One side of a tilting robot head hangs on a hollow journal, with a 6,000 rpm drive shaft running inside it. Measured from the head's side face: inward, the head has a 54 mm seat 16 mm deep and six M4 threads on a 64 mm circle. Outward, a 55 × 63 × 5 mm water seal runs from 9 to 14 mm, and a 40 × 52 × 7 mm ball bearing sits from 15 to 22 mm. The shaft's two 15 × 28 × 7 mm bearings lie from 15 to 22 mm outward and from 8 to 15 mm inward, with an 18 × 28 × 7 mm grease seal from 16 mm inward. The journal is put in through a 74 mm bore in the fork. It bears about 300 N at rest, more when the arm accelerates, and swings ±120° in coolant. Number a year: 300.

Inner and outer bearings must share one axis, so a single piece of C45 is turned, and its bearing seats and seal track are ground in line. The load is small: under the outer bearing, between the 40 mm seat and the 28 mm bore, the wall is still 6 mm.

From outside inward come the 40 mm seat, a 43 mm shoulder for the bearing's inner ring, and a 55 mm track 9.5 mm long for the water seal. Then follows a flange of 72 × 4 mm, which passes the fork's 74 mm bore and takes the six M4 screws. A spigot 8 mm long fits the head's 54 mm seat, with an O-ring groove to hold the head's grease. A 38 mm nose carries the inner bearing and the grease seal.

Inside, 28 mm seats at both ends are parted by a 25 mm bore, whose shoulders locate the bearings with their middles 30 mm apart. Coolant reaches the outside, so all but the seats is nickel-plated.

The part in build123d (millimetres):

```python
"""Trunnion. It lies along y: the head's side face is at y = -55, and outward is -y."""

import math
from dataclasses import dataclass
from build123d import *

ADD = Mode.ADD
CUT = Mode.SUBTRACT
LEAD_IN = 0.5  # at the mouth of every seat and on turned edges
SNUG = 0.02
SLIP = 0.04
PRESS, SLIDE = 0.01, 0.01  # a ball bearing is tight on its journal by the first, and free in its seat by the second
O_GROOVE = (2.7, 1.55)
PITCH = {3: 0.5, 4: 0.7, 5: 0.8, 6: 1, 8: 1.25, 10: 1.5, 12: 1, 18: 1, 25: 1.5, 32: 1.5, 36: 1.5}  # fine threads from M12
TAP_DRILL = {3: 2.5, 4: 3.3, 5: 4.2, 6: 5, 8: 6.8, 10: 8.5, 12: 11, 25: 23.5, 32: 30.5, 36: 34.5}
COARSE_M12 = (1.75, 10.2)  # pitch and drill
CLEARANCE = {3: 3.4, 4: 4.5, 5: 5.5, 6: 6.6, 8: 9, 10: 11, 12: 13.5}
COUNTERBORE = {3: 6.5, 4: 8, 5: 9.5, 6: 11, 8: 14, 12: 20}
DRILL_POINT, JIG_POINT = 140, 118
UNIT = {"X": Vector(1, 0, 0), "Y": Vector(0, 1, 0), "Z": Vector(0, 0, 1)}


def point(axis, level, u=0, v=0):
    """u and v are (y, z) across X, (x, z) across Y and (x, y) across Z."""
    return Vector({"X": (level, u, v), "Y": (u, level, v), "Z": (u, v, level)}[axis])


def polar(radius, angle, at=(0, 0)):
    return at[0] + radius * math.cos(math.radians(angle)), at[1] + radius * math.sin(math.radians(angle))


def bolt_circle(count, d, start=0, at=(0, 0)):
    return [polar(d / 2, start + 360 * k / count, at) for k in range(count)]


def facing(way, level, u=0, v=0):
    """A place on a face, with its z along way."""
    axis = way[1]
    return Plane(point(axis, level, u, v), UNIT["Y" if axis == "X" else "X"], UNIT[axis] * int(way[0] + "1")).location


@dataclass(frozen=True)
class Holes:
    """Like holes in the face that looks along way. kind: drilled, blind, tapped, tapped through, reamed, seat (H7), recess or slot."""

    way: str
    level: float
    spots: list
    d: float
    depth: float
    kind: str = "drilled"
    sink: tuple = (0, 0)  # counterbore: diameter, depth
    above: float = 0  # metal that stands over the face there
    frame: Location = Location()
    on: float = 0  # the tap's drill goes on so deep, as a way for grease
    about: tuple = (0, 0)  # the pilot that a slot points at: its dowel clocks the piece, and doesn't centre it
    coarse: bool = False  # the thread of an M12 screw

    @property
    def pitch(self):
        return COARSE_M12[0] if self.coarse else PITCH.get(self.d, 0)

    @property
    def places(self):
        return [self.frame * facing(self.way, self.level, *spot) for spot in self.spots]

    @property
    def drilled_depth(self):
        return self.on or self.depth + {"tapped": 3 * self.pitch, "blind": 0}.get(self.kind, 1.5)

    @property
    def floor(self):
        return self.level - int(self.way[0] + "1") * self.depth

    @property
    def drill_d(self):
        if "tapped" in self.kind:
            return COARSE_M12[1] if self.coarse else TAP_DRILL[self.d]
        return self.d - 0.2 if self.kind == "reamed" else self.d

    def profile(self):
        r, top = self.d / 2, self.above
        if self.sink[0]:
            mouth = [(self.sink[0] / 2, top), (self.sink[0] / 2, -self.sink[1]), (r, -self.sink[1])]
        elif self.kind in ("seat", "reamed"):
            mouth = [(r + LEAD_IN, 0), (r, -LEAD_IN)]
        else:
            mouth = [(r, top)]
        floor = [(0, -self.depth)]
        if self.kind in ("tapped", "reamed", "blind"):
            core = self.drill_d / 2
            tip = self.drilled_depth + core / math.tan(math.radians((JIG_POINT if self.kind == "blind" else DRILL_POINT) / 2))
            floor = [(core, -self.depth), (core, -self.drilled_depth)] * (core < r) + [(0, -tip)]
        return [(0, mouth[0][1]), *mouth, (r, -self.depth), *floor]


def screw_holes(way, level, spots, size, depth, sunk=0, **more):
    return Holes(way, level, spots, CLEARANCE[size], depth, sink=(COUNTERBORE[size], sunk) if sunk else (0, 0), **more)


HEAD_Y = 55
TRUNNION_BOLTS = bolt_circle(6, 64, 30)
TRUNNION_D, TRUNNION_FLANGE, TRUNNION_IN, TRUNNION_OUT = 54, (72, 4), -32, -77
SHAFT_BEARING, CHEEK_BEARING, CHEEK_BEARING_Y = (15, 28, 7), (40, 52, 7), -70  # 6902 and 6808
CHEEK_SEAL, CHEEK_SEAL_Y = (55, 63, 5), -69  # keeps water from that bearing and from all that lies outward of it
TRUNNION_SPIGOT = 8
SHAFT_BEARING_SEAT = SHAFT_BEARING[1] + SLIDE
CHEEK_JOURNAL = CHEEK_BEARING[0] + PRESS
SHAFT_SEAL, END_PLAY = (18, 28, 7), 0.1  # keeps the head's grease in; the drive shaft's play between the outer rings
SHAFT_COLLAR_Y = TRUNNION_IN - SHAFT_SEAL[2] - 1
TRUNNION_HOLES = screw_holes("-Y", -HEAD_Y - TRUNNION_FLANGE[1], TRUNNION_BOLTS, 4, TRUNNION_FLANGE[1])


def outline(points, radii=None):
    """A closed outline; radii rounds the corners that it names by their number."""
    with BuildSketch() as sketch:
        Polygon(*points, align=None)
        for k, radius in (radii or {}).items():
            fillet(sketch.vertices().sort_by_distance((*points[k], 0))[0], radius)
    return sketch.sketch


def prism(sketch, axis, start, end, mode=ADD, taper=0, frame=Location()):
    """Extrudes the sketch along an axis, from one level to another."""
    plane = {"X": Plane.YZ.offset(start), "Y": Plane.XZ.offset(-start), "Z": Plane.XY.offset(start)}[axis]
    way = (frame * Pos(UNIT[axis] * (end - start))).position - frame.position
    faces = [frame * plane.location * face for face in sketch.faces()]
    faces = [face if face.normal_at().dot(way) > 0 else -face for face in faces]
    return extrude(faces, abs(end - start), taper=taper, mode=mode)


def turned(profile, axis="Z", at=(0, 0), mode=ADD, radii=None):
    """Revolves a profile of (radius, level) about an axis."""
    origin, radial = point(axis, 0, *at), UNIT["Y" if axis == "X" else "X"]
    plane = Plane(origin, radial, radial.cross(UNIT[axis]))
    return revolve(plane * outline(profile, radii).face(), Axis(origin, UNIT[axis]), mode=mode)


def tube(d, bore, start, end):
    return [(bore / 2, start), (d / 2, start), (d / 2, end), (bore / 2, end)]


def stepped(outside, inside=0):
    """A profile from steps: (level, diameter, level, diameter, ..., level), and a bore or its steps the same way."""
    inside = inside if isinstance(inside, tuple) else (outside[0], inside, outside[-1])
    side = lambda s: [(s[k] / 2, s[k + j]) for k in range(1, len(s), 2) for j in (-1, 1)]
    return side(outside) + side(inside)[::-1]


def broken(profile, size=LEAD_IN):
    """The profile with its square outside corners chamfered."""
    ring = [Vector(p) for p in profile]
    hand = sum(a.cross(b).Z for a, b in zip(ring, ring[1:] + ring[:1]))
    out = []
    for a, b, c in zip(ring[-1:] + ring, ring, ring[1:] + ring[:1]):
        back, on = a - b, c - b
        if b.X > 0 and abs(back.dot(on)) < 1e-6 and on.cross(back).Z * hand > 0 and min(back.length, on.length) > 2.1 * size:
            out += [b + back.normalized() * size, b + on.normalized() * size]
        else:
            out.append(b)
    return [(p.X, p.Y) for p in out]


def slot_outlines(holes):
    sketches = []
    for u, v in holes.spots:
        with BuildSketch() as sketch:
            with Locations((u, v)):
                SlotCenterToCenter(2, holes.d + SNUG, rotation=math.degrees(math.atan2(v - holes.about[1], u - holes.about[0])))
        sketches.append(sketch.sketch)
    return sketches


def drill(*groups):
    for holes in groups:
        if holes.kind == "slot":
            for slot in slot_outlines(holes):
                prism(slot, holes.way[1], holes.level, holes.floor, CUT)
        else:
            tool = turned(holes.profile(), mode=Mode.PRIVATE).solid()
            add([tool.moved(place) for place in holes.places], mode=CUT)


SPACER_ENDS = (TRUNNION_OUT + SHAFT_BEARING[2], SHAFT_COLLAR_Y - SHAFT_BEARING[2])
SEAL_TRACK = (CHEEK_SEAL_Y + 0.5, -HEAD_Y - TRUNNION_FLANGE[1])
TRUNNION_PROFILE = broken(stepped(
    (TRUNNION_OUT, CHEEK_JOURNAL, CHEEK_BEARING_Y, CHEEK_BEARING[0] + 3, SEAL_TRACK[0], CHEEK_SEAL[0], SEAL_TRACK[1], TRUNNION_FLANGE[0], -HEAD_Y, TRUNNION_D - SLIP,
     TRUNNION_SPIGOT - HEAD_Y, 38, TRUNNION_IN),
    (TRUNNION_OUT, SHAFT_BEARING_SEAT, SPACER_ENDS[0], 25, SPACER_ENDS[1] - END_PLAY, SHAFT_BEARING_SEAT, TRUNNION_IN)))
TRUNNION_GROOVE = (TRUNNION_D, 4.5 - HEAD_Y)


def o_ring_groove(axis, bore, level):
    wide, deep = O_GROOVE
    turned(tube(bore, bore - 2 * deep, level - wide / 2, level + wide / 2), axis, mode=CUT)


with BuildPart() as trunnion:
    turned(TRUNNION_PROFILE, "Y")
    o_ring_groove("Y", *TRUNNION_GROOVE)
    drill(TRUNNION_HOLES)

result = trunnion.part
```
